A horizontal coolant pipe crosses our cabinet under the roof, and it needs holding up near its middle. Allow 1 kN for the pipe, its elbows and the coolant.

Take the pipe's axis as the datum. The pipe is stainless, 152.4 mm outside. Above it, at right angles, runs a steel channel with its lower flange 226.9 mm up. That flange is 6 mm thick and 40 mm wide, and may be drilled anywhere along the beam. There is 64 mm of free height above it inside the channel. The pipe is already in place when the roof frame comes down, so the support has to hang on the pipe first and meet the beam from below. Its height must be adjustable by a few millimetres. Indoors, occasionally damp; one per unit, 300 a year.

A long U-bolt does nearly all of this in one piece: it cradles the pipe, its legs enter the flange from below, and nuts on top set the height. Being open at the top, it would drop off the pipe before the beam is there, so a strip of strong tape over the pipe, from leg to leg, holds it up until the nuts are on.

It is 304 stainless rod, threaded M12 at both ends and then bent. Bare stainless has no coating to rub through against the pipe. The bow has a single radius, 82.2 mm to the rod's centre, so it fits the pipe's underside closely.

The legs are 252.9 mm long and stand 26 mm above the flange's underside. That takes the 6 mm flange and a 14.4 mm lock nut, with 5.6 mm left for adjustment.

Strength does not set the diameter: 1,000 N on two threads of 84 mm² is 6 MPa. I choose 12 mm so that the long legs stay stiff against sideways knocks. They are five times as stiff as 8 mm rod.

The model, in FreeCAD:

```python
"""Pipe hanger."""

import FreeCAD as App
import Part
from FreeCAD import Vector

H = 2060
RAIL_H = 76
M12 = 12
SKIN = 1.5
TUBE = {4: (101.6, 2.1), 6: (152.4, 2.8), 8: (203.2, 4.8), 12: (304.8, 6)}  # size: outside, wall
JOINT = 3
NIPPLE_L = 45
ELBOW_R = 1.5 * TUBE[6][0]
NOZZLE = 150
VALVE_L = 150
DECK = RAIL_H + SKIN
HX_PORT = (75, 410)
PUMP_AXIS = 280
LOW = DECK + PUMP_AXIS
HIGH = LOW + 2 * HX_PORT[1]
RETURN_Z = HIGH + NOZZLE + VALVE_L + 2 * JOINT + NIPPLE_L + ELBOW_R
SADDLE_T = 15
NUT_ROOM = 26
BOW_R = {size: (TUBE[size][0] + M12) / 2 for size in (6, 12)}
RISER_REACH = TUBE[6][0] / 2 + SADDLE_T
U_BOLTS = {"Pipe hanger": (BOW_R[6], H - RAIL_H + NUT_ROOM - RETURN_Z), "Riser clamp": (BOW_R[6], RISER_REACH + NUT_ROOM),
           "Filter clamp": (BOW_R[12], TUBE[12][0] / 2 + NUT_ROOM)}  # radius, length of the legs


def u_bolt(radius, length):
    """Its bow lies under the origin, and its M12 legs point along z."""
    section = Part.Face(Part.Wire(Part.makeCircle(M12 / 2, Vector(0, -radius, 0))))
    bow = section.revolve(Vector(0, 0, 0), Vector(1, 0, 0), 180)
    leg = section.extrude(Vector(0, 0, length))
    return bow.multiFuse([leg, leg.translated(Vector(0, 2 * radius, 0))])


result = u_bolt(*U_BOLTS["Pipe hanger"])
Part.show(result)
```
